The screen and keyboard of a floor-standing wafer saw need one upright support at the rear of the machine. It stands on a 10 mm foot plate and ends under a 6 mm shelf 470 mm higher; both are of mild steel, and each has a 32 mm hole on the support's axis for four cables up to 6.4 mm thick. A steel channel that carries a sliding hood meets its front, from 236 to 364 mm above the foot plate. Allow for 200 N leant on the keyboard, 357 mm ahead of the axis, together with 200 N on the drawn-out hood, 843 mm ahead. It stands in the dry part of the machine.

Both loads tip the post forward: 200 × 0.357 + 200 × 0.843 = 240 N m at the foot. A square hollow section of 50 × 50 × 3 mm has a section modulus of 7,800 mm³, so the stress is 31 MPa, far below the 235 MPa at which S235 yields.

Stiffness matters more to someone typing. With the keyboard load alone, the post's bending lets the keyboard dip by about 0.3 mm.

A square tube suits the neighbours better than a round one, because the channel's flanges meet a flat face and take a straight weld. The 44 mm inside is wider than the 32 mm holes at both ends, so the tube's own sawn edges stay clear of the cables.

The piece is plain stock, sawn square to 470 mm. It has no holes of its own, as everything is welded on, and it is powder-coated together with foot, shelf and channel.

The model, in FreeCAD:

```python
"""Console post."""

import FreeCAD as App
import Part
from FreeCAD import Vector


def pm(half, middle=0):
    """The two values that lie half to each side of middle."""
    return (middle - half, middle + half)


TUBE = 50
TUBE_WALL = 3
BASE_TOP = 690
CASE_Z = (1170, 1450)
POST_FOOT_T = 10


def block(xs, ys, zs, r):
    """A box between limits; its edges along Z have the radius r."""
    box = Part.makeBox(xs[1] - xs[0], ys[1] - ys[0], zs[1] - zs[0], Vector(xs[0], ys[0], zs[0]))
    return box.makeFillet(r, [e for e in box.Edges if e.BoundBox.ZLength > 1])


def box_tube(xs, ys, zs):
    outside = block(xs, ys, zs, 2 * TUBE_WALL)
    room = [(min(span) + TUBE_WALL, max(span) - TUBE_WALL) for span in (xs, ys)]
    return outside.cut(block(*room, zs, TUBE_WALL))


post = box_tube(pm(TUBE / 2), pm(TUBE / 2), (0, CASE_Z[0] - BASE_TOP - POST_FOOT_T))

result = post
Part.show(result)
```
